Inside a robot's wrist, a right-angle gear train turns a hollow tool spindle, and this housing holds its rear half. Take the crossing of pivot and spindle axes as zero, in mm. The pivot's gear unit meets it 52 to the side, with a 42 pilot and thirteen M3 on a 64 circle, 22.5° apart with the gap ahead, and drives with up to 39 N·m. A bevel pair on the pivot axis needs a 42 room reaching in to 24 from the centre. The bevel turns a pinion shaft parallel to the spindle, 40.8 to that same side, in a 16 × 5 bearing starting 25 ahead. The spindle's 70 gear runs from 46 to 55 ahead, its 40 × 52 × 7 seal from 33 to 40, and a 39 cable collar behind that. A bearing case 100 in diameter joins at 57 ahead, with five M4 and two 4 dowels on an 87 circle: the screws 60° apart with none at the pinion, the dowels above and below. Grease stays inside. 1,200 a year.

Gear centres decide accuracy here, so every seat is bored in one solid block. I sand-cast that block in A356-T6, parted on its plane of symmetry and without cores, since each room is round and opens to a machined face. Square to that parting, though, the flat faces of drum, cheek and bulge would have no draft, up to 50 deep, and the pattern would tear the sand. So they lean by 1° to either side of it, which takes up to 50 × tan 1° = 0.9 off their far edges. On the two faces that are machined, the pattern takes this from the 3 of stock, which leaves 2.1.

The body is a 100 drum from 28 to 57 ahead, matching the bearing case. A 14 thick cheek on its side takes the pivot's gear unit, and a rounded bulge covers the bevel gears. From the front, one axis carries the 73 gear room, the 52 seal seat and a 42 passage that clears the cable collar by 1.5. The pinion's 16 bore is cut from the same side.

At 39 N·m each M3 of the cheek holds 39 / 0.032 / 13 = 94 N by friction. The dowel holes are H7 and placed to 0.02 from the bores, because they align the pinion's two bearings. A plugged M4 port lets grease in.

The part in build123d (millimetres):

```python
"""Wrist housing."""

import math
from collections import namedtuple
from functools import cache
from build123d import *

Cut = namedtuple("Cut", "kind way level spots size depth above cored", defaults=(0, 0, 0))
Gear = namedtuple("Gear", "module teeth start end backlash")
Ring = namedtuple("Ring", "bore outside width")
CENTRE = [(0, 0)]


def sense(way):
    return 1 if way[0] == "+" else -1


def polar(radius, angle, centre=(0, 0)):
    return centre[0] + radius * math.cos(math.radians(angle)), centre[1] + radius * math.sin(math.radians(angle))


def ring(pcd, count, start=0, centre=(0, 0), step=None):
    return [polar(pcd / 2, start + k * (step or 360 / count), centre) for k in range(count)]


def grid(du, dv, centre=(0, 0)):
    return [(centre[0] + a * du / 2, centre[1] + b * dv / 2) for a, b in ((1, 1), (-1, 1), (-1, -1), (1, -1))]


def disc(d, centre=(0, 0)):
    """An outline is a band drawn anticlockwise round circles (u, v, radius); a negative radius is a hollow."""
    return [(*centre, d / 2)]


def square(side, r, centre=(0, 0)):
    return [(u, v, r) for u, v in grid(side - 2 * r, side - 2 * r, centre)]


def grown(circles, by):
    return [(u, v, r + by) for u, v, r in circles]


STOCK = 3  # machining stock on castings
DRAFT = 1.5
LEAD_IN = 0.5
SNUG = 0.012  # off the seat of a small bearing
NIP = 0.2  # the vee's cutter starts this far above the face
REAMED = 0.1  # a side
FINE = 1  # pitch of a drain plug's thread; this housing has no drain
DOWEL = (4, 10)
TICK = 0.6
RUN_OUT = 2.5  # pitches drilled beyond a thread
PITCH = {3: 0.5, 4: 0.7, 5: 0.8, 6: 1, 8: 1.25, 10: 1.5, 12: 1.75, 16: 2}
TAP_DRILL = {3: 2.5, 4: 3.3, 5: 4.2, 6: 5, 8: 6.8, 10: 8.5, 12: 10.2, 16: 14}
CLEAR = {3: 3.4, 4: 4.5, 5: 5.5, 6: 6.6, 8: 9, 10: 11, 16: 18}
SUNK = {3: 6.5, 4: 8, 5: 10, 6: 11, 8: 15, 10: 18}
DRAIN_PLUG, DRAIN_THREAD = (10, 8, 5), 11  # DIN 906 M10 x 1: thread, length, key; its taper is left off
CHEEK_SCREWS = ring(64, 13, 45, step=22.5)
SPUR_THINNED = 0.02
J6_WHEEL, J6_PINION = Gear(0.8, 85, 46, 55, SPUR_THINNED), Gear(0.8, 17, 45, 56, SPUR_THINNED)
PINION_AT = (-J6_WHEEL.module * (J6_WHEEL.teeth + J6_PINION.teeth) / 2, 0)
WRIST_D, WRIST_X = 100, (28, 57, 90)
WRIST_CHEEK, WRIST_CHEEK_Y, CHEEK_SCREW_Y = [(0, 0, 47), (52, -29, 8), (52, 29, 8)], (-52, -38), -41
WRIST_BULGE, WRIST_BULGE_Y = [(0, 0, 27), (30, 0, 13)], -20
WRIST_FILLET = 3  # between drum and cheek
LEAN = 1  # degrees, of the flat faces that would else stand square to the casting's parting
PINION_BEARING = Ring(8, 16, 5)
PINION_BEARING_X = 25
J6_REAR_SEAL = Ring(40, 52, 7)
J6_REAR_SEAL_X = 33
LAND_BREAK = 0.1  # of the case's rim and the mouth of the pinion's bore, which leaves a land between them for the sealant
WRIST_PORTS, WRIST_PORT_Z = [(49, 11), (62, 11)], 46  # grease inlet in this housing, and outlet in the bearing case
J6_CASE_SCREW_X = 34
J6_CASE_SCREWS, J6_DOWELS = ring(87, 5, -120, step=60), ring(87, 2, 90)
PINION_MOUTH_X = WRIST_X[1] + LEAD_IN - LAND_BREAK  # this seat's lead-in begins ahead of the face
WRIST_CUTS = {
    "cheek face": Cut("face", "-Y", WRIST_CHEEK_Y[0], CENTRE, grown(WRIST_CHEEK, 5), above=STOCK),
    "bevel room": Cut("seat", "-Y", WRIST_CHEEK_Y[0], CENTRE, 42, 28),
    "cheek screws": Cut("hole", "-Y", WRIST_CHEEK_Y[0], CHEEK_SCREWS, CLEAR[3], 12),
    "cheek screw heads": Cut("spot", "+Y", CHEEK_SCREW_Y, CHEEK_SCREWS, SUNK[3], above=4),
    "front face": Cut("face", "+X", WRIST_X[1], CENTRE, square(130, 10), above=STOCK),
    "gear room": Cut("bore", "+X", WRIST_X[1], CENTRE, 73, 13),
    "seal seat": Cut("seat", "+X", 44, CENTRE, J6_REAR_SEAL.outside, 44 - J6_REAR_SEAL_X),
    "spindle passage": Cut("bore", "+X", J6_REAR_SEAL_X, CENTRE, 42, 8),
    "pinion bearing seat": Cut("seat", "+X", PINION_MOUTH_X, [PINION_AT], PINION_BEARING.outside - SNUG, PINION_MOUTH_X - PINION_BEARING_X),
    "pinion passage": Cut("hole", "+X", PINION_BEARING_X, [PINION_AT], 13, 7),
    "case screws": Cut("hole", "+X", WRIST_X[1], J6_CASE_SCREWS, CLEAR[4], 25),
    "dowels": Cut("dowel", "+X", WRIST_X[1], J6_DOWELS, DOWEL[0], 5),
    "case screw heads": Cut("spot", "-X", J6_CASE_SCREW_X, J6_CASE_SCREWS, SUNK[4], above=7),
    "zero mark": Cut("vee", "+Y", WRIST_CHEEK_Y[1], [(-38, 0, 180)], 9, TICK),
    "grease plug head": Cut("spot", "+Z", WRIST_PORT_Z, WRIST_PORTS[:1], SUNK[4], above=4),
    "grease plug": Cut("thread", "+Z", WRIST_PORT_Z, WRIST_PORTS[:1], 4, 13),
}
WAYS = {"+X": (1, 0, 0), "-X": (-1, 0, 0), "+Y": (0, 1, 0), "-Y": (0, -1, 0), "+Z": (0, 0, 1), "-Z": (0, 0, -1)}


def across(axis, level):
    return {"X": Plane.YZ.offset(level), "Y": Plane.XZ.offset(-level), "Z": Plane.XY.offset(level)}[axis[-1]]


def point(axis, level, spot=(0, 0)):
    k = "XYZ".index(axis[-1])
    return (*spot[:k], level, *spot[k:])


def put(way, level, spot=(0, 0), spin=0):
    """Stands a piece's z axis on a face."""
    return Location(Plane(point(way, level, spot), (0, 1, 0) if way[1] == "X" else (1, 0, 0), WAYS[way])) * Rot(0, 0, spin)


def arcs(circles):
    """Start, middle and end of the arc that the band makes on each circle."""
    normals = [math.degrees(math.atan2(b[1] - a[1], b[0] - a[0]) - math.acos((a[2] - b[2]) / math.dist(a[:2], b[:2]))) for a, b in zip(circles, circles[1:] + circles[:1])]
    for (u, v, r), first, last in zip(circles, normals[-1:] + normals[:-1], normals):
        turn = (last - first) % 360 if r > 0 else -((first - last) % 360)
        yield [polar(r, first + share * turn, (u, v)) for share in (0, 0.5, 1)]


def outline(circles):
    if len(circles) == 1:
        return Face(Wire.make_circle(circles[0][2], Plane((*circles[0][:2], 0))))
    bends = list(arcs(circles))
    return Face(Wire([edge for bend, after in zip(bends, bends[1:] + bends[:1]) for edge in (Edge.make_three_point_arc(*bend), Edge.make_line(bend[2], after[0]))]))


def prism(axis, start, end, circles, mode=Mode.ADD):
    return extrude(across(axis, start) * outline(circles), end - start, dir=WAYS["+" + axis[-1]], mode=mode)


def rim(builder, axis, level):
    return builder.edges().filter_by(lambda edge: all(abs(tuple(edge @ t)["XYZ".index(axis)] - level) < 1e-3 for t in (0, 0.3, 0.6, 1)))


def drafted(axis, start, end, circles, edge=0, draft=DRAFT):
    """A cast block that narrows from start to end, where its edge is rounded."""
    with BuildPart() as block:
        narrow = grown(circles, -abs(end - start) * math.tan(math.radians(draft)))
        if draft:
            loft([across(axis, start) * outline(circles), across(axis, end) * outline(narrow)], ruled=True)
        else:
            prism(axis, start, end, circles)
        if edge:
            fillet(rim(block, axis, end), edge)
    return block.part


def blend(builder, body, radius, chosen=lambda box: True):
    """Joins a body to a casting, with a fillet where they meet."""
    add(body)
    fillet(builder.edges(Select.NEW).filter_by(lambda edge: chosen(edge.bounding_box())), radius)


def cutter(cut):
    """Half the section of what a round cut takes away, with the face at z = 0."""
    r = cut.size / 2
    if cut.kind == "thread":
        core, drilled = TAP_DRILL[cut.size] / 2, cut.depth + RUN_OUT * PITCH[cut.size]
        line = [(r, cut.above), (r, -cut.depth), (core, -cut.depth), (core, -drilled), (0, -drilled - core * math.tan(math.radians(20)))]
    elif cut.kind == "drain":
        mouth, core, drilled, cone = DRAIN_PLUG[0] / 2, (DRAIN_PLUG[0] - FINE) / 2, DRAIN_THREAD + RUN_OUT * FINE, math.tan(math.radians(20))
        step = [(core, -drilled), (r, -drilled - (core - r) * cone)] if r < core else []
        line = [(mouth, 2), (mouth, -DRAIN_THREAD), (core, -DRAIN_THREAD), *step, (r, -cut.depth), (0, -cut.depth - r * cone)]
    elif cut.kind == "dowel":
        line = [(r, 0), (r, -cut.depth), (r - REAMED, -cut.depth), (r - REAMED, -cut.depth - 1)]
    elif cut.kind == "socket":
        line = [(r, 0), (r, LEAD_IN - cut.depth), (r - REAMED, LEAD_IN - cut.depth), (r - REAMED, -cut.depth)]
    elif cut.kind == "seat":
        line = [(r + LEAD_IN, 0), (r, -LEAD_IN), (r, -cut.depth)]
    else:
        line = [(r, cut.above and cut.above + 0.5), (r, -cut.depth)]
    return Plane.XZ * Face(Wire.make_polygon([(0, line[0][1]), *line] + [(0, line[-1][1])] * (line[-1][0] > 0)))


def vee(length, depth):
    """What a 90 degree point takes away along x, with the face at z = 0."""
    half = [(0, 0, -depth), (0, depth + NIP, NIP), (0, 0, NIP)]
    with BuildPart() as groove:
        extrude(Face(Wire.make_polygon([*half[:2], (0, -depth - NIP, NIP)])), length, dir=(1, 0, 0))
        with Locations(Location(), Pos(length, 0) * Rot(0, 0, 180)):
            add(Solid.revolve(Face(Wire.make_polygon(half)), 180, Axis.Z))
    return groove.part


def machine(cuts):
    """Cuts faces, pockets, keyways, vees, bores, holes and threads into the piece that is being built."""
    for cut in cuts.values():
        if cut.kind in ("face", "pocket", "keyway"):
            top, floor = cut.level + sense(cut.way) * (cut.above and cut.above + 0.5), cut.level - sense(cut.way) * cut.depth
            for du, dv in cut.spots:
                prism(cut.way, floor, top, [(u + du, v + dv, r) for u, v, r in cut.size], Mode.SUBTRACT)
        elif cut.kind == "vee":
            tool = vee(cut.size, cut.depth)
            with Locations(*[Plane(point(cut.way, cut.level, start), point(cut.way, 0, polar(1, angle)), WAYS[cut.way]) for *start, angle in cut.spots]):
                add(tool, mode=Mode.SUBTRACT)
        else:
            tool = Solid.revolve(cutter(cut), 360, Axis.Z)
            with Locations(*[put(cut.way, cut.level, spot) for spot in cut.spots]):
                add(tool, mode=Mode.SUBTRACT)


def leaning_sand(x, y):
    """The sand behind x and beyond y, which widens to either side of the parting. It starts 0.05 deep, to cut the whole face."""
    r = WRIST_FILLET
    circles = grown([(-60, y + r, r), (x - r, y + r, r), (x - r, 60, r), (-60, 60, r)], 0.05)
    with BuildPart() as sand:
        for end in (-60, 60):
            add(drafted("Z", 0, end, circles, draft=-LEAN))
    return sand.part


@cache
def wrist_housing_casting():
    """Parted at z = 0. The machined faces lean within their stock; that is left off."""
    with BuildPart() as bulge:
        add(drafted("Y", WRIST_CHEEK_Y[1] - 1, WRIST_BULGE_Y, WRIST_BULGE, 4, 3))
        add(leaning_sand(WRIST_X[1], WRIST_BULGE_Y), mode=Mode.SUBTRACT)
    with BuildPart() as casting:
        add(drafted("X", WRIST_X[1] + STOCK, WRIST_X[0], disc(WRIST_D), 2, 1))
        blend(casting, drafted("Y", WRIST_CHEEK_Y[0] - STOCK, WRIST_CHEEK_Y[1], WRIST_CHEEK, 3), WRIST_FILLET)
        add(leaning_sand(WRIST_X[0], WRIST_CHEEK_Y[1]), mode=Mode.SUBTRACT)
        add(bulge.part)
    return casting.part


with BuildPart() as housing:
    add(wrist_housing_casting())
    machine(WRIST_CUTS)

result = housing.part
```
